A turning table in a welding cell carries a fixture plate at each end. Every plate rests on two cross bars, and these are to be designed. With two stations per table and 200 tables a year, that makes 800 bars.

Measured along the bar from its middle:

- It lies across two upright steel ribs, 12.7 mm thick, at ±240 mm. The ribs belong to the table's welded beam, and the bar stays on them for good.
- The 19 mm fixture plate lies on top. It is held by M12 screws at ±300 mm and located by a 10 mm dowel in the middle.
- Plates are exchanged for other work and must return to the same place.
- The beam is 740 mm wide; the bar may not stand out past it.
- Load: up to 2 kN at mid-span, from the fixture and a person leaning on it.
- Welding spatter and knocks are normal.

Between two ribs and a flat plate, a plain rectangular bar is enough: S235 flat, 50.8 × 25.4 mm, sawn to 715 mm and welded to the ribs. It ends about 13 mm inside the beam's edge at each side and reaches 57 mm past the screws.

The thickness comes from the threads. A 40 mm screw through the 19 mm plate reaches 21 mm into the bar. That is 1.75 diameters of thread, enough for an M12 in S235, and at 25.4 mm the screw ends inside the bar. Strength is ample: 2 kN in the middle of the 480 mm span gives 240 Nm, or 55 MPa beside the dowel hole. The 50.8 mm width gives the plate a steady seat and leaves plenty of steel round the holes.

Welding pulls the bars slightly out of place. The two M12 holes and the 10 mm dowel hole are therefore made only after the beam is welded, and the dowel hole is reamed together with the plate. A plate that is taken off then goes back to the same place.

The part in build123d (millimetres):

```python
"""Fixture bar."""

from collections import namedtuple
from build123d import *

STOCK = 4
LEAD_IN = 0.8
PIPE = 9.73  # ISO 228 G1/8
PITCH = {3: 0.5, 4: 0.7, 5: 0.8, 6: 1, 8: 1.25, PIPE: 0.907, 10: 1.5, 12: 1.75, 16: 2, 20: 2.5, 24: 3, 30: 3.5}
Cut = namedtuple("Cut", "kind plane size depth at above cored through", defaults=(((0, 0),), 0, 0, False))
CENTRE = ((0, 0),)


def grid(us, vs):
    return [(u, v) for u in us for v in vs]


def spots(plane, points=CENTRE, *frames):
    """The places of points on a plane, in each of the frames."""
    return [frame * plane.location * Pos(u, v) for frame in frames or [Location()] for u, v in points]


def reamed(plane, d, depth, at=CENTRE, through=False):
    return Cut("ream", plane, d, depth, at, 0, 0, through)


def ream_drill(d):
    return d - (0.3 if d <= 13 else 0.5)


def tapped(plane, d, depth, at=CENTRE, through=False):
    return Cut("tap", plane, d, depth, at, 0, 0, through)


PLATE_13 = 12.7
BEAM_WIDE = 740
FIXTURE_BAR = (50.8, 25.4)
FIXTURE_SCREWS = grid((-300, 300), (30, 410))


def revolved(profile, plane=Plane.XY):
    """A solid about the plane's normal from (diameter, height) corners; a third number rounds a corner."""
    with BuildPart() as part:
        with BuildSketch(Plane.XZ) as section:
            Polygon(*[(p[0] / 2, p[1]) for p in profile], align=None)
            for d, z, radius in (p for p in profile if len(p) > 2):
                fillet(section.vertices().sort_by_distance((d / 2, z, 0))[0], radius)
        revolve(axis=Axis.Z)
    return plane.location * part.part


def cutter(cut):
    """The room that one machined feature takes out, below z = 0."""
    d, depth = cut.size, cut.depth
    if isinstance(d, tuple):
        with BuildPart() as part:
            with BuildSketch(Plane.XY.offset(-depth)):
                RectangleRounded(*d) if 2 * d[2] < min(d[:2]) else SlotOverall(max(d[:2]), min(d[:2]), rotation=90 * (d[1] > d[0]))
            extrude(amount=depth + cut.above)
        return part.part
    if cut.kind == "spigot":
        return revolved([(cut.cored - 2 * LEAD_IN, 0), (d, 0), (d, -depth), (cut.cored, -depth), (cut.cored, -LEAD_IN)])
    wall = [(d, cut.above), (d - depth / 10 * (cut.kind == "taper"), -depth), (0, -depth)]
    if cut.kind == "back":
        wall = [(d, -depth), (d, -depth - STOCK - 1), (0, -depth - STOCK - 1)]
    if cut.kind == "seat":
        wall = [(d + 2 * LEAD_IN, 0), (d, -LEAD_IN), *wall[1:]]
    if cut.kind == "tap" and not cut.through:
        core, bottom = d - PITCH[d], depth + 3 * PITCH[d]
        wall = [*wall[:2], (core, -depth), (core, -bottom), (0, -bottom - 0.3 * core)]
    if cut.kind == "drill" and not cut.through:
        wall = [wall[0], (d, -depth - 0.5), (0, -depth - 0.5 - 0.3 * d)]
    if cut.kind == "ream" and not cut.through:
        wall = [*wall[:2], (ream_drill(d), -depth), (ream_drill(d), -depth - 0.5), (0, -depth - 0.5 - 0.3 * ream_drill(d))]
    return revolved([(0, wall[0][1]), *wall])


def machine(cuts):
    """Takes faces, seats, pockets and holes out of the part being built."""
    for kinds in (("face", "back", "counterbore"), ("seat", "spigot", "pocket", "taper"), ("drill", "tap", "ream")):
        tools = [at * tool for cut in cuts if cut.kind in kinds for tool in [cutter(cut)] for at in spots(cut.plane, cut.at)]
        if tools:
            add(tools, mode=Mode.SUBTRACT, clean=False)


def brick(xs, ys, zs, mode=Mode.ADD):
    """A block between two values of each coordinate."""
    with Locations((min(xs), min(ys), min(zs))):
        Box(*(abs(b - a) for a, b in (xs, ys, zs)), align=Align.MIN, mode=mode)


BEAM_INSIDE = BEAM_WIDE / 2 - PLATE_13
FIXTURE_BAR_TAPS = [tapped(Plane.XY.offset(FIXTURE_BAR[1]), 12, FIXTURE_BAR[1], [(x, 0) for x, _ in FIXTURE_SCREWS[::2]], True), reamed(Plane.XY.offset(FIXTURE_BAR[1]), 10, FIXTURE_BAR[1], through=True)]

with BuildPart() as part:
    brick((-BEAM_INSIDE, BEAM_INSIDE), (-FIXTURE_BAR[0] / 2, FIXTURE_BAR[0] / 2), (0, FIXTURE_BAR[1]))
    machine(FIXTURE_BAR_TAPS)

result = part.part
```
